On a robot's elbow ten cables and hoses fan out to four motors and the tool. They need a fixed point just before they part, so that no pull reaches the motors' plugs.

Datum: the axis of the elbow motor, on the casing's machined face. That face is flat out to a radius of 90 mm and may be tapped. The motor's flange on it is 130 mm square. The bundle passes through at right angles to the face, 175 mm from the axis, square to one side of the flange. It is held by a bought rubber plug made for a 46 mm hole in 5 mm sheet, with a lip 3 mm wider all round.

Allow a 200 N tug along the bundle. The elbow swings fast all day. Needed: 20 a year.

Hole and thickness come with the plug, so this is a flat 5 mm bracket: laser-cut S235, tumbled to take the edges off near the cables, then painted.

Round the 46 mm hole I leave a ring 72 mm across, 13 mm of metal for a lip that needs 3. From there the arm widens to 80 mm at the heel, which stops 2 mm short of the motor's flange. The motor can therefore come off with the bundle still held.

Two M8 screws, 56 mm apart and 75 from the axis, lie on the machined face, 80 mm out of its 90. Two screws keep the bracket from turning. An outward tug bends it most at the screws, 100 mm from the bundle: 200 × 100 / ((79 - 18) × 5² / 6) = 79 MPa, so it needs no fold.

The model, in build123d:

```python
"""Elbow bracket. Beside the elbow motor: it holds the bundle where it fans out, so that nothing pulls on the motors' plugs."""

from types import SimpleNamespace as Size
from build123d import *

CLEAR = {3: 3.4, 4: 4.5, 5: 5.5, 6: 6.6, 8: 9, 10: 11, 12: 13.5, 16: 17.5, 20: 22}
CLAMP = Size(d=46, collar=18, lip=3, band=12, strip=0.7, squeeze=1, t=5)
ELBOW_BRACKET = Size(clamp=-175, r=36, heel=-67, half=40, screws=((-75, -28), (-75, 28)))
ADD = Mode.ADD
CUT = Mode.SUBTRACT
CENTRE = [(0, 0)]


def rod(d, z0, z1, plane=Plane.XY, at=CENTRE, mode=ADD, bore=0):
    with BuildSketch(plane.offset(z0)) as circles:
        with Locations(*at):
            Circle(d / 2)
            if bore:
                Circle(bore / 2, mode=CUT)
    extrude(circles.sketch, z1 - z0, plane.z_dir, mode=mode)


def prism(points, z0, z1, plane=Plane.XY, mode=ADD, r=0):
    with BuildSketch(plane.offset(z0)) as outline:
        Polygon(*points, align=None)
        if r:
            fillet(outline.vertices(), r)
    extrude(outline.sketch, z1 - z0, plane.z_dir, mode=mode)


b, t = ELBOW_BRACKET, CLAMP.t
with BuildPart() as bracket:
    prism([(b.heel, -b.half), (b.heel, b.half), (b.clamp, b.r - 1), (b.clamp, 1 - b.r)], 0, t, r=5)
    rod(2 * b.r, 0, t, at=[(b.clamp, 0)])
    rod(CLAMP.d, 0, t, at=[(b.clamp, 0)], mode=CUT)
    rod(CLEAR[8], 0, t, at=b.screws, mode=CUT)

result = bracket.part
```
